A servo sits inside the right wing and comes out downward. We need the flush cover below it, which also carries a small fairing bonded over the servo's arm.

Datum: the arm's axis, on the wing's chord plane, y outboard. The axis is 125 mm ahead of the aileron's hinge line; x counts from that line. The opening in the lower skin runs from x 63.5 to 219.5 and y -133.5 to 47.5, with 3.5 mm corners. The surrounding skin is 1.5 mm thick; its outside lies about 31 mm below the axis and tapers gently outboard.

The arm is 13 mm wide and 50 mm long to its eye, and swings 20 degrees either way through the cover. Blocks inside the wing take 2.9 mm tapping screws at x 98 and 196, y -127.5 and 41.5, square to the skin.

Air pulls on it with up to 80 N. It gets rained on. Forty a year.

The cover continues the wing's surface, so it is formed to the same curve and taper as the skin around it: 1.5 mm polycarbonate, vacuum-formed, trimmed, drilled and painted.

It measures 153 x 178 mm, which leaves 1.5 mm to the opening on every side.

The arm needs a way through. At 31 mm from its axis and 20 degrees of swing, the arm's edge is 31 x tan 20° + 6.5 / cos 20° = 18 mm off centre. A round hole of 46 mm leaves about 5 mm beyond that, and is simpler to drill than a slot. The bonded fairing covers it.

Four holes of 3.4 mm take the 2.9 mm screws, with room for small errors in the blocks. Each is drilled square to the skin's curve but not to its slight taper, so a head bears on its inboard edge first. With 80 N of suction each screw holds only 20 N.

CAD program (FreeCAD, mm):

```python
"""Right inner aileron hatch. x counts from the hinge line and z up from the chord plane. y counts from the root of the outer wing panel and is negative outboard: the arm's axis lies at y -1420."""

import math
import FreeCAD as App
import Part
from FreeCAD import Vector

BOND = 0.09  # half of a glue line
SKIN = 1.5  # wing and tail shells, and the booms' fairings and saddles
# length, root, tip, camber; root, tip: (leading edge, thickness)
OUTER_LENGTH, OUTER_ROOT, OUTER_TIP, OUTER_CAMBER = 2577, (770, 130), (430, 74), 0.18
COVE, COVE_HALF = 8, 18.7  # where the skin ends over a control surface's nose
FLAP_CHORD = 130
AILERON_HORNS = (1420, 2150)
SERVO_X = 125
ARM_HOLE = 46
HATCH_X = (65, 218)
HATCH_Y = (-132, 46)
HATCH_EDGE = 4.5
HATCH_SCREWS = (98, 196)
CLEAR = {3: 3.4, 4: 4.5, 5: 5.5, 6: 6.6, 8: 9, 10: 11, 12: 13.5}
Y = Vector(0, 1, 0)
Z = Vector(0, 0, 1)


def spaced(first, last, step):
    count = max(1, math.ceil(abs(last - first) / step))
    return [first + (last - first) * k / count for k in range(count + 1)]


def fair(points, start, end):
    """A cubic spline through points at unit steps of its parameter, with the given end derivatives."""
    n = len(points) - 1
    slopes = [start] + [Vector(0, 0, 0) for k in range(n - 1)] + [end]
    for sweep in range(40):
        for k in range(1, n):
            slopes[k] = ((points[k + 1] - points[k - 1]) * 3 - slopes[k - 1] - slopes[k + 1]) * 0.25

    poles = [points[0], points[0] + start * (1 / 3)]
    for k in range(1, n):
        before = points[k - 1] + slopes[k - 1] * (1 / 3)
        poles.append((points[k] - slopes[k] * (1 / 3)) * 2 - before)
    poles += [points[n] - end * (1 / 3), points[n]]

    curve = Part.BSplineCurve()
    curve.buildFromPolesMultsKnots(poles, [4] + [1] * (n - 1) + [4], [float(k) for k in range(n + 1)], False, 3)
    return curve.toShape()


def foil_half(lead, thick, camber, inset):
    """One side of a four-digit aerofoil (x, height), from the leading edge to the cove."""
    chord = lead + FLAP_CHORD
    last = (lead - COVE) / chord

    def naca(s):
        return 5 * thick * (0.2969 * s ** 0.5 - 0.126 * s - 0.3516 * s ** 2 + 0.2843 * s ** 3 - 0.1015 * s ** 4)

    def point(u):
        return Vector(lead - last * u * u * chord, naca(last * u * u) * (1 + camber * (1 - u ** 4)) + (COVE_HALF - naca(last)) * u ** 6, 0)

    points = [Vector(lead - inset, 0, 0)]
    for u in (k / 14 for k in range(1, 14)):
        way = point(u + 1e-4) - point(u - 1e-4)
        way.normalize()
        points.append(point(u) + Vector(-way.y, way.x, 0) * inset)
    return points + [Vector(COVE, COVE_HALF - inset, 0)]


def foil(y, side, inset=0):
    """The upper (side 1) or lower line of the outer panel at a station, inset from the outside."""
    root, tip = (foil_half(*end, side * OUTER_CAMBER, inset) for end in (OUTER_ROOT, OUTER_TIP))
    return [Vector(p.x, side * p.y, 0) for p in (a + (b - a) * (y / OUTER_LENGTH) for a, b in zip(root, tip))]


def foil_edge(points):
    nose = points[1] - points[0]
    return fair(points, Vector(0.02 * nose.x, nose.y, nose.z), points[-1] - points[-2])


def skin_band(y, hand, side):
    """The section of one skin."""
    outside, inside = [[Vector(p.x, hand * y, p.y if k else side * BOND) for k, p in enumerate(foil(y, side, inset))] for inset in (0, SKIN)]
    return Part.Wire([
        foil_edge(outside),
        Part.LineSegment(outside[-1], inside[-1]).toShape(),
        foil_edge(inside),
        Part.LineSegment(inside[0], outside[0]).toShape(),
    ])


def bore(at, along, d, depth):
    """A round hole's cutter."""
    return Part.makeCylinder(d / 2, depth, at, along)


CLEAT_Y = (HATCH_Y[0] + HATCH_EDGE, HATCH_Y[1] - HATCH_EDGE)


def skin_seat(y, x):
    """A point (x, z) outside on the lower skin, and the way that the skin looks there."""
    edge = foil_edge(foil(y, -1))
    length = edge.Length
    places = [edge.getParameterByLength(length * u) for u in spaced(0, 1, 0.001)]
    at = min(places, key=lambda u: abs(edge.valueAt(u).x - x))
    along = edge.tangentAt(at)
    return edge.valueAt(at), Vector(-along.y, along.x, 0)


def hatch_screws(y, hand):
    """Seat and way of each screw of a hatch, from the servo's arm."""
    seats = []
    for dy in CLEAT_Y:
        for x in HATCH_SCREWS:
            p, way = skin_seat(y + dy, x)
            seats.append((Vector(p.x, hand * dy, p.y), Vector(way.x, 0, way.y)))
    return seats


hand = -1
y = AILERON_HORNS[0]

piece = Part.makeLoft([skin_band(y + dy, hand, -1) for dy in HATCH_Y], True, True)
piece = piece.common(Part.makeBox(HATCH_X[1] - HATCH_X[0], 6000, 100, Vector(HATCH_X[0], -3000, -100)))
piece = piece.cut(bore(Vector(SERVO_X, hand * y, 0), Z * -1, ARM_HOLE, 90))
for seat, way in hatch_screws(y, hand):
    piece = piece.cut(bore(seat + Y * (hand * y) + way * 2, way * -1, CLEAR[3], 6))

result = piece
Part.show(result)
```
